A cable terminal in a potted relay needs a conductor that carries 25 A from under the head of an M4 x 10 screw down to a copper link, and that takes 1.2 N m of tightening torque and a 100 N sideways pull from a lug up to 1 mm thick. Depths count down from the face on which a 0.8 mm terminal plate rests: the plate has a 5.5 mm hole and must neither turn nor drop off, liquid resin is poured round the part up to 5.2 mm, the 1 mm link with a 4.9 mm hole has its top at 11.4 mm, and a 1.2 mm circuit board with a 5.3 mm hole lies directly below it. Without a lug the screw reaches 7.5 mm deep, and no resin may enter its thread from below; 150,000 are made a year.

Free-cutting brass conducts well enough and suits an automatic lathe, which turns, knurls, drills and taps the post from 8 mm bar.

The resin has to hold it. A knurl 4.4 mm long takes the torque: 1.2 N m / 4 mm = 300 N over 111 mm², or 2.7 MPa. Above it a groove 1 mm wide and 0.5 mm deep, wholly under the resin surface, locks the post against lifting. With the pull at mid-lug, bending at the groove is about 28 MPa.

The M4 hole is blind, tapped 10 mm deep and drilled to 11.2 mm so that the tap has room. On top, a knurled collar of 5.6 mm grips the plate's hole. It is 0.7 mm high, less than the plate, so the screw clamps the plate. Below, a 5 mm spigot presses into the link, passes the board with 0.15 mm a side for solder and ends 0.6 mm beneath it.

The model, in CadQuery:

```python
"""Load post."""

from math import radians, tan
import cadquery as cq

BOARD_T = 1.2
BOARD_Z = 8.4
BOARD_TOP = BOARD_Z + BOARD_T
POST_TOP, POST_CHAMFER, DRILL_POINT = 22, 0.2, 140
SPIGOT_END = BOARD_Z - 0.6
KEY_DOWN, KEY_W, KEY_DEPTH = 6, 1, 0.5  # groove, with a knurl below it, that locks a post in the resin
PLATE_T = 0.8
COLLAR_H = PLATE_T - 0.1  # knurled collar in the plate, low enough for the screw to clamp the plate on the post
LINK_T = 1
LOAD = dict(thread=4, pitch=0.7, screw_l=10, neck_d=3.5, head_d=7, head_h=2.6, cross=5, cross_w=1,
            washer_d=8, washer_bore=3.7, spring_d=7, spring_t=1.2,
            plate_w=13.5, plate_l=11.5, plate_h=3, collar_d=5.6,
            post_d=8, post_foot=BOARD_TOP + LINK_T, spigot_d=5, tapped=10, drilled=11.2, torque=1.2, pull=100)
size = LOAD

r, spigot_r, collar_r = size["post_d"] / 2, size["spigot_d"] / 2, size["collar_d"] / 2
thread_r, drill_r = size["thread"] / 2, (size["thread"] - size["pitch"]) / 2
shoulder, end = size["post_foot"] - POST_TOP, SPIGOT_END - POST_TOP
point = size["drilled"] + drill_r / tan(radians(DRILL_POINT / 2))

section = [
    (0, end), (spigot_r, end), (spigot_r, shoulder), (r, shoulder),
    (r, -KEY_DOWN - KEY_W), (r - KEY_DEPTH, -KEY_DOWN - KEY_W), (r - KEY_DEPTH, -KEY_DOWN), (r, -KEY_DOWN),
    (r, -POST_CHAMFER), (r - POST_CHAMFER, 0), (collar_r, 0), (collar_r, COLLAR_H), (thread_r, COLLAR_H),
    (thread_r, -size["tapped"]), (drill_r, -size["tapped"]), (drill_r, -size["drilled"]), (0, -point),
]

result = cq.Workplane("XZ").polyline(section).close().revolve(360, (0, 0, 0), (0, 1, 0))
```
